A dark band runs round the front half of a robot's body and hides what lies behind, yet a laser scanner must see out through it. The band stands on a cover's ledge 205 mm above the floor; the next cover's edge hides everything above 253 mm. Its outside lies 10 mm within a 520 x 830 mm body with 70 mm corners. The ledge is 3 mm thick and has slots of 24 x 3 mm, 11 mm inside the body's outline: at the nose in the centre and 150 mm either side, and on each flank 70 and 270 mm ahead of mid-length. A rib behind the upper edge brings tabs 20 mm long and 5 mm high at the same places. The scanner sits 354 mm ahead of mid-length; its beam lies 227 mm up, needs 14 mm of free height from 12 degrees behind square on each side, and may lose a degree or so in two places. 300 a year.

The band is a plain strip with two round corners, so it is cut flat from 2 mm tinted polycarbonate and bent hot over a form. PC stands knocks better than acrylic, which matters where the strip is narrow.

A tinted pane would weaken and reflect the scanner's beam, so there is an open slot, 16 mm high. It runs from one flank round the nose to the other and begins 300 mm ahead of mid-length, which gives the scanner about 204 degrees.

Such a slot leaves only 14 mm of strip below and 23 mm above. Two bridges, 6 mm wide and 182 mm either side of the centre, tie them together; seen from the scanner each shades about 1 degree.

Seven tabs, 20 mm long, drop into the ledge's slots and set the bent strip to its true outline before it is bonded. Matching notches in the upper edge take the rib's tabs. At 258 mm the top reaches 5 mm behind the next cover, so no edge shows.

The part in CadQuery (millimetres):

```python
"""Front window.

The origin lies on the floor at the body's mid-length, z up. The nose looks along -y, so the part is turned half round about z to go on a robot that drives along +y.
"""

import cadquery as cq

body_w, body_l, body_r = 520, 830, 70
wall = 3
seam = 1                                             # between the covers' halves
ledge_z = 205
band_inset, band_t, band_top = 10, 2, 258
band_tab_xs = (-150, 0, 150)
band_tab_ys = (70, 270)
scan_slot_z, scan_slot_h, scan_slot_y = 227, 16, 300                          # open to the scanner's beam
mullion_x, mullion_w = 182, 6                                                 # each shades 1 degree of the scan
rib_h = 5
tab_l = 20
tab_play = 0.2
nose_y = body_l / 2
SIDES = (1, -1)                                      # left, right


def nose_block(w, l, r, y, h):
    """The -y end of a w x l outline with corners r, up to y, h high."""
    return (
        cq.Workplane("XY")
        .box(w, l / 2 + y, h, centered=(True, False, False))
        .edges("|Z and <Y")
        .fillet(r)
        .translate((0, -l / 2, 0))
    )


def u_shape(w, l, r, t, y, h):
    """A strip of thickness t round the -y end of a w x l outline, up to y."""
    return nose_block(w, l, r, y, h).cut(nose_block(w - 2 * t, l - 2 * t, r - t, y, h))


band_middle = band_inset + band_t / 2
front_tabs = [(x, band_middle - nose_y) for x in band_tab_xs]
side_tabs = [(s * (body_w / 2 - band_middle), -y) for s in SIDES for y in band_tab_ys]
band_r = body_r - band_inset


def band_tabs(l, t, h, top):
    """Blocks at all the band's tabs, l along the band, hanging h down from top."""
    return (
        cq.Workplane("XY", origin=(0, 0, top))
        .pushPoints(front_tabs)
        .rect(l, t)
        .pushPoints(side_tabs)
        .rect(t, l)
        .extrude(-h)
    )


def window_band():
    """Its tabs stand in the lower cover's slots, and the rib's tabs lie in its notches"""
    return (
        u_shape(body_w - 2 * band_inset, body_l - 2 * band_inset, band_r, band_t, -seam / 2, band_top - ledge_z)
        .translate((0, 0, ledge_z))
        .union(band_tabs(tab_l, band_t, wall - tab_play, ledge_z))
        .cut(band_tabs(tab_l + 1, 2 * band_t, rib_h, band_top))
    )


mullions = (
    cq.Workplane("XY", origin=(0, -scan_slot_y, scan_slot_z))
    .rarray(2 * mullion_x, 1, 2, 1)
    .rect(mullion_w, body_l)
    .extrude(scan_slot_h / 2, both=True)
)
scan_slot = (
    cq.Workplane("XY", origin=(0, -scan_slot_y - nose_y / 2, scan_slot_z))
    .rect(body_w, nose_y)
    .extrude(scan_slot_h / 2, both=True)
    .cut(mullions)
)

result = window_band().cut(scan_slot)
```
